We need 100,000 a year of the piece that holds the inlet motor of a 40 mm two-stage fan and joins the stages by hand until long screws clamp them. From its joint face, the motor seats at 6.5 mm with an 8 mm bearing tube (0.5 mm flat) that may pass 1.5 mm through the joint, its 36.8 mm wheel turns at 17,000 rpm up to 22.2 mm, and a steel bracket bears on the mouth at 23 mm, with M3 screws on a 32 mm square. The other stage offers a 1.8 mm hole, 1.7 mm deep, 11 mm beside and 18 mm above the axis, and at each screw a 3.6 mm wide way whose outer wall, 2.65 mm outward from the screw's axis, ends in a ledge 5.5 mm beyond the joint; eight 0.8 mm leads run to the mouth below, 10.5 mm beside the axis, and rise there into the bracket, in air at up to 60 °C and with any plastic to be V-0.

The joint must snap once and then only wait for the screws, so I mould four hooks on the housing itself, in PBT-GF30 V0. Each is 0.85 mm thick and catches 5.7 mm out, leaving 0.2 mm of play behind the ledge. Its barb has to bend in by 0.3 mm: 1.5 × 0.85 × 0.3 / 5.7² is 1.2% strain, acceptable for a single snap. A 1.6 mm peg finds the neighbour's hole and prevents a wrong turn.

The bore drafts from 38 mm at the mouth to 37.5 mm at the joint, and the wheel keeps about 0.5 mm. Three struts carry the motor drum. The leads of this motor drop through the widest one into a channel 5 mm wide and 1.9 mm deep along the underside, and a notch in the mouth's rim lets the bundle rise into the bracket. Four slides in the mould form the outside pockets.

The model, in FreeCAD:

```python
"""Inlet housing."""

from math import atan2, cos, pi, radians, sin, sqrt, tan
import FreeCAD as App
import Part
from FreeCAD import Vector

FAN, FAN_R, FAN_HOLES, FAN_HOLE_D = 40, 4, 32, 3.4
INLET_L = 23
BORE_D, BARREL_D, RIB_W, DRAFT = 38, 42, 7, 0.6
SLOPE = tan(radians(DRAFT))
FLANGE = 2
HOOK_W = 3
HOOK_NOSE = 1.2
LEDGE_TOP = 5.5
HOOK_T, HOOK_BARB, HOOK_PLAY, CATCH_PLAY = 0.85, 0.3, 0.1, 0.2
HOOK_WAY = FAN_HOLE_D / 2 + HOOK_T + HOOK_PLAY
WALL, DRUM_D, VANES, VANE_T = 1.2, 23.4, 3, 1.4  # motor drum and fixed vanes
INLET_DECK = 5.5
BOSS_D = 11.6
BOSS_H = 1
SEAT_L = 6.5
STAY_T = 1
KEY_AT = (11, 18)
KEY_D = 1.6
KEY_L = 1.5
VANE_OFFSET, LEAD_SLOT = 7.5, 2.6  # the lead slot opens on the underside
LEAD_Y = 10.5
LEAD_WAY_W = 5
LEAD_WAY_H = 1.9
SLEEVE_NOTCH = 4.2
CORNER_R = FAN_HOLES / sqrt(2)
TUBE_D = 8
TUBE_FLAT = 0.5
TUBE_PLAY = 0.1
LEAD_IN = 0.3
SLOT_EDGE_R = 0.001  # where the lead slot meets the drum's hollow, at the seam

Z_AXIS = Vector(0, 0, 1)


def corners():
    a = FAN_HOLES / 2
    return [Vector(x, y, 0) for x in (-a, a) for y in (-a, a)]


def diagonals():
    """The corner holes, each with its x pointing outward."""
    places = []
    for angle in (45, 135, 225, 315):
        turn = App.Rotation(Z_AXIS, angle)
        places.append(App.Placement(turn.multVec(Vector(CORNER_R, 0, 0)), turn))
    return places


def tube(d):
    """The section of a motor's bearing tube, whose flat keeps it from turning."""
    y = TUBE_FLAT - d / 2
    x = sqrt((d / 2) ** 2 - y ** 2)
    start, end = Vector(x, y, 0), Vector(-x, y, 0)
    arc = Part.Arc(start, Vector(0, d / 2, 0), end).toShape()
    return Part.Face(Part.Wire([arc, Part.LineSegment(end, start).toShape()]))


def centred_box(width, depth, height, x=0, y=0, z=0):
    return Part.makeBox(width, depth, height, Vector(x - width / 2, y - depth / 2, z))


def drafted_box(width, depth, height, x, y):
    """A box on z = 0, centred on x, y, whose sides lean in by the draft."""
    sections = []
    for z in (0, height):
        a, b = width / 2 - z * SLOPE, depth / 2 - z * SLOPE
        sections.append(Part.makePolygon([
            Vector(x - a, y - b, z), Vector(x + a, y - b, z),
            Vector(x + a, y + b, z), Vector(x - a, y + b, z), Vector(x - a, y - b, z),
        ]))
    return Part.makeLoft(sections, True, True)


def hollow_section(side, z):
    """The outline of the drum's hollow and the lead slot at height z."""
    inset = SLOT_EDGE_R + z * SLOPE
    r = DRUM_D / 2 - WALL
    near, far = VANE_OFFSET - LEAD_SLOT / 2, VANE_OFFSET + LEAD_SLOT / 2
    near_y, far_y = -sqrt(r ** 2 - near ** 2), -sqrt(r ** 2 - far ** 2)

    def around(x, y, angle):
        return Vector(side * (x + inset * cos(angle)), y + inset * sin(angle), z)

    a, b = pi + atan2(near_y, near), pi + atan2(far_y, far)
    p = [around(near, near_y, t) for t in (0, a / 2, a)]
    q = [around(far, far_y, t) for t in (b, (b + pi) / 2, pi)]
    end_y = -FAN / 2 - 1 + inset
    far_end, near_end = Vector(q[2].x, end_y, z), Vector(p[0].x, end_y, z)
    curves = [
        Part.Arc(*p),
        Part.Arc(p[2], Vector(0, r - inset, z), q[0]),
        Part.Arc(*q),
        Part.LineSegment(q[2], far_end),
        Part.LineSegment(far_end, near_end),
        Part.LineSegment(near_end, p[0]),
    ]
    return Part.Wire([c.toShape() for c in curves])


def housing(length, seam_flange, deck, side, lead_way):
    """One stage's frame, from the seam (z = 0) to its mouth. side: where the leads leave, along x; lead_way: their channel's length."""
    frame = centred_box(FAN, FAN, length)
    frame = frame.makeFillet(FAN_R, [e for e in frame.Edges if e.BoundBox.ZLength > length / 2])

    # pockets between barrel and corner ribs
    pocket_l = length - seam_flange - FLANGE
    pockets = centred_box(FAN + 4, FAN + 4, pocket_l, z=seam_flange)
    pockets = pockets.cut(Part.makeCylinder(BARREL_D / 2, pocket_l, Vector(0, 0, seam_flange)))
    for angle in (45, 135):
        rib = centred_box(2 * FAN, RIB_W, pocket_l, z=seam_flange)
        rib.rotate(Vector(0, 0, 0), Z_AXIS, angle)
        pockets = pockets.cut(rib)
    frame = frame.cut(pockets)
    frame = frame.cut(Part.makeCone(BORE_D / 2 - length * SLOPE, BORE_D / 2, length))

    for width, count in ((VANE_T, VANES), (LEAD_SLOT + 2 * WALL, 1)):  # the wide vane carries the leads
        reach = sqrt((BORE_D / 2 + 0.1) ** 2 - (VANE_OFFSET - width / 2) ** 2)
        for i in range(count):
            vane = drafted_box(width, reach, deck, side * VANE_OFFSET, -reach / 2)
            vane.rotate(Vector(0, 0, 0), Z_AXIS, i * 360 / count)
            frame = frame.fuse(vane)

    # motor drum
    frame = frame.fuse(Part.makeCone(DRUM_D / 2, DRUM_D / 2 - deck * SLOPE, deck))
    frame = frame.removeSplitter()

    # its hollow, and the lead slot
    hollow = Part.makeLoft([hollow_section(side, z) for z in (0, deck - WALL)], True, True)
    frame = frame.cut(hollow)

    boss_top = deck + BOSS_H
    frame = frame.fuse(Part.makeCylinder(BOSS_D / 2, SEAT_L, Vector(0, 0, boss_top - SEAT_L)))

    # stays from boss to drum
    stay_top, stay_foot = deck - WALL, boss_top + WALL - SEAT_L
    foot = STAY_T / 2 - (stay_top - stay_foot) * SLOPE
    stay = [(-STAY_T / 2, stay_top), (-foot, stay_foot), (foot, stay_foot), (STAY_T / 2, stay_top)]
    stay_l = (DRUM_D - WALL) / 2
    across = Part.Face(Part.makePolygon([Vector(x, -stay_l, z) for x, z in stay + stay[:1]]))
    frame = frame.fuse(across.extrude(Vector(0, 2 * stay_l, 0)))
    along = Part.Face(Part.makePolygon([Vector(0, y, z) for y, z in stay + stay[:1]]))
    frame = frame.fuse(along.extrude(Vector(-side * stay_l, 0, 0)))

    # the flat turns the motor's leads to their hole
    seat = tube(TUBE_D + TUBE_PLAY).extrude(Vector(0, 0, boss_top))
    seat.rotate(Vector(0, 0, 0), Z_AXIS, 90 - 90 * side)
    frame = frame.cut(seat).removeSplitter()
    r = TUBE_D / 2 + 1
    rim = App.BoundBox(-r, -r, boss_top - 0.1, r, r, boss_top + 0.1)
    frame = frame.makeChamfer(LEAD_IN, [e for e in frame.Edges if rim.isInside(e.BoundBox)])

    frame = frame.cut(Part.makeCylinder(LEAD_SLOT / 2, length, Vector(side * VANE_OFFSET, 0, 0)))
    return frame.cut(centred_box(LEAD_WAY_W, 2 * LEAD_WAY_H, lead_way, side * LEAD_Y, -FAN / 2))


inner, catch = FAN_HOLE_D / 2, -LEDGE_TOP - CATCH_PLAY
outer, tip = inner + HOOK_T, catch - HOOK_NOSE
hook_profile = [  # holds the stages together until the tie screws do
    (inner, 0), (inner - tip * SLOPE, tip), (outer, tip), (HOOK_WAY + HOOK_BARB, catch - 0.3),
    (HOOK_WAY + HOOK_BARB, catch), (outer, catch), (outer, 0), (inner, 0),
]
hook = Part.Face(Part.makePolygon([Vector(x, -HOOK_W / 2, z) for x, z in hook_profile]))
hook = hook.extrude(Vector(0, HOOK_W, 0))

inlet = housing(INLET_L, FLANGE, INLET_DECK, 1, INLET_L)
for corner in corners():
    screw_hole = Part.makeCone(FAN_HOLE_D / 2, FAN_HOLE_D / 2 + INLET_L * SLOPE, INLET_L, corner)
    inlet = inlet.cut(screw_hole)
inlet = inlet.cut(
    centred_box(LEAD_WAY_W, FAN / 2, SLEEVE_NOTCH, LEAD_Y, -FAN / 4, INLET_L - SLEEVE_NOTCH)
)
for place in diagonals():
    placed = hook.copy()
    placed.Placement = place
    inlet = inlet.fuse(placed)
inlet = inlet.fuse(Part.makeCylinder(KEY_D / 2, KEY_L, Vector(*KEY_AT, -KEY_L)))

result = inlet.removeSplitter()
Part.show(result)
```
